Datum: the cylinder neck's top face, on its axis; x points to the grip, z up, and the front is -y.

- Holds the valve of a 15 bar powder extinguisher, proved at 27 bar.
- Neck: M30 x 1.5 from z -12.5 to -24; O-ring 27 x 3 in a 32.2 mm bore above. Gas must pass the thread on unscrewing, to a 2 mm vent through the neck's wall at z -5.
- From below: an M20 x 1.5 adapter nose, 15 mm long, and a stem with a 15 mm head, a 45 degree seal 14.5 mm across and a 6.95 mm shank with O-ring 4.5 x 1.5. The stem opens 4.9 mm downward.
- Hose fitting: M14 x 1.5, 18 mm long, O-ring 11 x 2, facing -x at z 24.
- Gauge: M10 x 1, O-ring 8 x 1.5, facing front at x -11, z 14. A 7 mm sintered bronze filter, 5.5 mm long, is pressed in behind it.
- Lever and handle: 4 mm rivet at x -15, z 37.5. The handle's cheeks are 16.4 mm apart inside; its web's top is at z 25.9 from x 18 on, and lifts with 270 N.
- 200,000 a year.

Ports on three sides, a hinge and a hook in one pressure-tight piece suit a hot forging. Brass CW617N forges and machines well; nickel plating protects it. Its pads and bosses have 3 degrees of draft from one parting plane.

Spigot, seat and guide are cut in one chucking, so the stem closes square. The seat is a 45 degree cone round an 11 mm throat. The 7 mm guide above it is 23 mm long, and a cone leads the stem's O-ring in. Each O-ring's groove and bore give 20% squeeze.

A 46 mm flange stops the body on the neck. A 3 mm slot along the spigot's thread lets gas past powder-packed turns. A 2 mm drilling links the gauge port to the chamber under the seat.

Ears hold the rivet. A deck, 28 mm wide, carries the handle's cheeks and stops the lever. A tail, 13 mm wide, reaches to x 26 over the handle's web with 0.6 mm of play.

CAD program (CadQuery, mm):

```python
"""Valve body."""

from math import radians, tan
import cadquery as cq

NECK_THREAD, PITCH = 30, 1.5  # M30 x 1.5; all threads but the gauge's have this pitch
NECK_RECESS_L = 12.5
DRAFT, STOCK, LEAD_IN = 3, 1, 30
FLANGE_D, FLANGE_T = 46, 3
BELLY_D, BELLY_TOP, COLUMN_D = 26, 12.5, 21
SPIGOT_L, LAND_D, GROOVE_D, GROOVE_W = 24, 31.8, 27.4, 4.2
VENT_SLOT_W = 3  # along the thread, so that gas reaches the vent though powder packs the turns
DECK_X0, DECK_X1, DECK_Z0, DECK_Z1, DECK_W = -22, 17, 25.5, 30.5, 28
TAIL_X = 26
TAIL_Z = 26.5
TAIL_W = 13
RIB_X, RIB_W, GAUGE_WEB_W = -21.5, 14, 34
EAR_R, EAR_W, GUIDE_BOSS_D, GUIDE_TOP = 6.5, 15.5, 12, 52.5
OUTLET_X, OUTLET_Z, OUTLET_D = -31, 24, 20
PORT_THREAD, RUN_OUT = 14, 2.5  # M14 x 1.5; the tap passes the fitting, and the hole the tap, by the run-out
PORT_MOUTH_D, PORT_RECESS_D, PORT_RECESS_L, OUTLET_BORE = 15.8, 14.6, 4, 8  # lead-in and seat of O-ring 11 x 2
ADAPTER_THREAD, ADAPTER_TAP_L = 20, 17.5  # M20 x 1.5
CHAMBER_D, SEAT_Z, SEAT_L, THROAT_D, THROAT_TOP = 18.5, 13.5, 2, 11, 27.5
GUIDE_D, GUIDE_MOUTH_D = 7, 8.2  # a cone leads the stem's O-ring in
GAUGE_X, GAUGE_Y, GAUGE_Z, GAUGE_BOSS_D = -11, -26, 14, 15
GAUGE_THREAD, GAUGE_PITCH, GAUGE_TAP_L, GAUGE_PORT_L = 10, 1, 13, 14.5  # M10 x 1
GAUGE_MOUTH_D, GAUGE_RECESS_D, GAUGE_RECESS_L = 11.6, 10.6, 4.5  # lead-in and seat of O-ring 8 x 1.5; ring and land stay in the seat with the gauge backed off a full turn
FILTER_D = 7
FILTER_SEAT_L = 3.5
SENSE_D, SENSE_START, SENSE_WAY, SENSE_L = 2, 11.5, (0.24, 1, -0.18), 15  # drilling from gauge port to chamber
PIVOT_X = -15
PIVOT_Z = 37.5
RIVET_D = 4
FITTING_L = 18


def slope(angle):
    return tan(radians(angle))


GUIDE_MOUTH_Z = THROAT_TOP + (THROAT_D - GUIDE_MOUTH_D) / 2 * slope(31)
GROOVE_TOP = GROOVE_W - NECK_RECESS_L
OUTLET = cq.Plane(cq.Vector(OUTLET_X, 0, OUTLET_Z), cq.Vector(0, 0, 1), cq.Vector(-1, 0, 0))
GAUGE = cq.Plane(cq.Vector(GAUGE_X, GAUGE_Y, GAUGE_Z), cq.Vector(1, 0, 0), cq.Vector(0, -1, 0))
SENSE = cq.Plane(cq.Vector(GAUGE_X, GAUGE_Y + SENSE_START, GAUGE_Z), cq.Vector(SENSE_WAY[1], -SENSE_WAY[0], 0), cq.Vector(*SENSE_WAY))


def outline(points):
    """A face through corners (u, v), or (u, v, radius) where they are round."""
    face = cq.Sketch().polygon([p[:2] for p in [*points, points[0]]])
    for u, v, radius in (p for p in points if len(p) == 3):
        face = face.reset().vertices(cq.selectors.NearestToPointSelector((u, v, 0))).fillet(radius)
    return face.reset()


def turned(points):
    """The solid that an outline of radii and heights makes about Z."""
    return cq.Workplane("XZ").placeSketch(outline(points)).revolve(360, (0, 0, 0), (0, 1, 0))


def placed(solid, plane):
    """The solid, moved from the origin into the frame of a plane."""
    return cq.Workplane(obj=solid.val().moved(cq.Location(plane)))


def forged_pad(points, width, both=True):
    """A pad that stands out from the forging's parting plane, with draft and round edges."""
    pad = (
        cq.Workplane("XZ")
        .placeSketch(outline([(*p, 2)[:3] for p in points]))
        .extrude(width / 2, taper=DRAFT)
        .faces("<Y").edges().fillet(1)
    )
    return pad.mirror("XZ", union=True) if both else pad


def forged_round(d, z0, z1):
    """A round that lies in the parting plane; its ends have draft, and reach z0 and z1 at the rim."""
    lean = d / 2 * slope(DRAFT)
    return (
        cq.Workplane("YZ", origin=(-d, 0, 0))
        .polyline([(0, z0 - lean), (d, z0 + lean), (d, z1 - lean), (0, z1 + lean), (-d, z1 - lean), (-d, z0 + lean)])
        .close()
        .extrude(2 * d)
        .intersect(cq.Workplane("XY").cylinder(2 * (z1 - z0 + d), d / 2))
    )


def body_forging():
    """The valve body as forged, with stock on the spigot, the flange and both ports."""
    guide, belly, column = GUIDE_BOSS_D / 2, BELLY_D / 2, COLUMN_D / 2
    return (
        forged_round(LAND_D + 2 * STOCK, -SPIGOT_L - STOCK, 0)
        .union(forged_round(FLANGE_D + 2 * STOCK, -STOCK, FLANGE_T))
        .union(turned([(0, FLANGE_T - 0.5), (belly + 3.5, FLANGE_T - 0.5), (belly, FLANGE_T + 2, 2), (belly, BELLY_TOP + 1, 4), (column, BELLY_TOP + 4, 2), (column, DECK_Z1 - 2), (guide, DECK_Z1 - 1),
                       (guide, GUIDE_TOP - guide * slope(DRAFT), 1), (0, GUIDE_TOP)]))
        .union(placed(forged_round(OUTLET_D, OUTLET_X + 2, STOCK), OUTLET))
        .union(placed(turned([(0, GAUGE_Y + 3), (GAUGE_BOSS_D / 2 - GAUGE_Y * slope(DRAFT), GAUGE_Y + 3), (GAUGE_BOSS_D / 2, STOCK, 1), (0, STOCK)]), GAUGE))
        .union(forged_pad([(GAUGE_X - 5, 1), (GAUGE_X + 5, 1), (GAUGE_X + 5, GAUGE_Z), (GAUGE_X - 5, GAUGE_Z)], GAUGE_WEB_W, both=False))
        .union(forged_pad([(RIB_X, 1), (0, 1), (0, OUTLET_Z), (RIB_X, OUTLET_Z)], RIB_W))
        .union(forged_pad([(DECK_X0, DECK_Z0), (DECK_X1, DECK_Z0), (DECK_X1, DECK_Z1), (DECK_X0, DECK_Z1)], DECK_W))
        .union(forged_pad([(0, TAIL_Z), (TAIL_X, TAIL_Z), (TAIL_X, DECK_Z1 + 1), (0, DECK_Z1 + 4)], TAIL_W))
        .union(forged_pad([(PIVOT_X - EAR_R, DECK_Z0 + 1), (3, DECK_Z0 + 1), (3, PIVOT_Z + EAR_R), (PIVOT_X - EAR_R, PIVOT_Z + EAR_R, EAR_R)], EAR_W))
    )


def ring_seat(mouth, recess, depth):
    """The room of an O-ring's seat below z = 0, with its lead-in."""
    return [(0, 0), (mouth / 2, 0), (recess / 2, (recess - mouth) / 2 / slope(LEAD_IN)), (recess / 2, -depth)]


thread, chamber, throat, guide = ADAPTER_THREAD / 2, CHAMBER_D / 2, THROAT_D / 2, GUIDE_D / 2
major, groove, land, flange, mouth = NECK_THREAD / 2, GROOVE_D / 2, LAND_D / 2, FLANGE_D / 2, GUIDE_MOUTH_D / 2
gauge, gauge_core, gauge_filter = GAUGE_THREAD / 2, (GAUGE_THREAD - GAUGE_PITCH) / 2, FILTER_D / 2
port, port_core, port_bore, port_l = PORT_THREAD / 2, (PORT_THREAD - PITCH) / 2, OUTLET_BORE / 2, FITTING_L + 2 * RUN_OUT

body = body_forging()

# spigot, O-ring groove and flange
body = body.cut(turned([(0, -SPIGOT_L), (major - 1, -SPIGOT_L), (major, 1 - SPIGOT_L), (major, -NECK_RECESS_L), (groove, -NECK_RECESS_L), (groove, GROOVE_TOP), (land, GROOVE_TOP),
                        (land, 0), (flange, 0), (flange, FLANGE_T + 1.5), (FLANGE_D, FLANGE_T + 1.5), (FLANGE_D, -2 * SPIGOT_L), (0, -2 * SPIGOT_L)]))
body = body.cut(
    cq.Workplane("XZ", origin=(0, -groove - 0.1, 0))
    .center(0, -(SPIGOT_L + NECK_RECESS_L) / 2)
    .slot2D(SPIGOT_L - NECK_RECESS_L + VENT_SLOT_W, VENT_SLOT_W, 90)
    .extrude(major - groove)
)

# adapter thread, chamber, seat, throat and stem guide
body = body.cut(turned([(0, -SPIGOT_L), (thread, -SPIGOT_L), (thread, ADAPTER_TAP_L - SPIGOT_L), (chamber, ADAPTER_TAP_L - SPIGOT_L), (chamber, SEAT_Z),
                        (throat + SEAT_L, SEAT_Z), (throat, SEAT_Z + SEAT_L), (throat, THROAT_TOP), (mouth, GUIDE_MOUTH_Z),
                        (guide, GUIDE_MOUTH_Z + (mouth - guide) / slope(LEAD_IN)), (guide, GUIDE_TOP), (0, GUIDE_TOP)]))

# outlet port
body = body.cut(cq.Workplane(OUTLET).circle(OUTLET_D).extrude(3 * STOCK))
body = body.cut(placed(turned([*ring_seat(PORT_MOUTH_D, PORT_RECESS_D, PORT_RECESS_L), (port, -PORT_RECESS_L), (port, -FITTING_L - RUN_OUT),
                               (port_core, -FITTING_L - RUN_OUT), (port_core, -port_l), (port_bore, -port_l - (port_core - port_bore) * slope(20)),
                               (port_bore, OUTLET_X + 2), (0, OUTLET_X + 2)]), OUTLET))

# gauge port, filter seat and sense drilling
body = body.cut(cq.Workplane(GAUGE).circle(GAUGE_BOSS_D / 2 + STOCK).extrude(3 * STOCK))
body = body.cut(placed(turned([*ring_seat(GAUGE_MOUTH_D, GAUGE_RECESS_D, GAUGE_RECESS_L), (gauge, -GAUGE_RECESS_L), (gauge, -GAUGE_TAP_L),
                               (gauge_core, -GAUGE_TAP_L), (gauge_core, -GAUGE_PORT_L), (gauge_filter, -GAUGE_PORT_L),
                               (gauge_filter, -GAUGE_PORT_L - FILTER_SEAT_L), (0, -GAUGE_PORT_L - FILTER_SEAT_L)]), GAUGE))
body = body.cut(cq.Workplane(SENSE).circle(SENSE_D / 2).extrude(SENSE_L))

# pivot hole
body = body.cut(cq.Workplane("XZ").center(PIVOT_X, PIVOT_Z).cylinder(DECK_W, RIVET_D / 2 + 0.05))

result = body
```
